- Insulates the inside of a cart's painted steel wall from the studs of its charging contacts: 48 V, 20 A.
- Datum: the middle of the contact group, on the wall's inner face.
- Six M5 studs at x −60, 0 and 60, y ±20.5, each in a metal sleeve 8 mm across. They pass 16 mm holes in the steel. The two middle sleeves reach 5.5 mm past the wall's inner face into the cart, the other four 4 mm.
- On the two middle studs sits a cable lug, 10 mm across and reaching 20 mm along x. The other four carry washers, 10 mm across.
- Two M6 screws at (±49, 0) clamp the wall between this part and an outer plate.
- Dry, indoors, warm at the studs while charging.
- Quantity: 100 a year.

All six studs are live, so the sheet has to cover the steel round each one, not only the two with cables. Acetal insulates and can be laser-cut, so a flat part with round holes needs no tooling.

I make it 160 × 65 mm and 4 mm thick. The edge is then 12 mm from the nearest stud's centre, 7 mm beyond a washer's rim, and the cable lugs lie wholly over plastic. The studs' holes are 8.2 mm, close round the 8 mm sleeves, so the 16 mm holes in the steel are covered right up to the metal. The sleeves pass through the sheet, so the current joint doesn't have to be clamped on plastic that creeps. Two 6.6 mm holes take the M6 screws, and the corners are rounded 4 mm.

The model, in build123d:

```python
"""Charge backing. It covers the skin's inside round the live studs, and the cable lugs stand just clear of it."""

from build123d import *

CLEAR = {3: 3.4, 4: 4.5, 5: 5.5, 6: 6.6, 8: 9, 10: 11}
BOTH = (-1, 1)
CHARGE_W = 160
CHARGE_H = 65
BAR_OFF = 20.5
BAR_SCREWS = (-60, 0, 60)
CHARGE_FIX = [(-49, 0), (49, 0)]
CHARGE_SLEEVE = 8
BACKING_T = 4
CHARGE_STUDS = [(x, s * BAR_OFF) for s in BOTH for x in BAR_SCREWS]
HIGH = (Align.CENTER, Align.CENTER, Align.MAX)


def level(z):
    return Plane.XY.offset(z)


def bores(plane, spots, d, depth):
    with Locations(plane), Locations(*spots):
        Cylinder(d / 2, depth, align=HIGH, mode=Mode.SUBTRACT)


with BuildPart() as p:
    with BuildSketch():
        RectangleRounded(CHARGE_W, CHARGE_H, 4)
    extrude(amount=BACKING_T)
    bores(level(BACKING_T), CHARGE_STUDS, CHARGE_SLEEVE + 0.2, BACKING_T)
    bores(level(BACKING_T), CHARGE_FIX, CLEAR[6], BACKING_T)

result = p.part
```
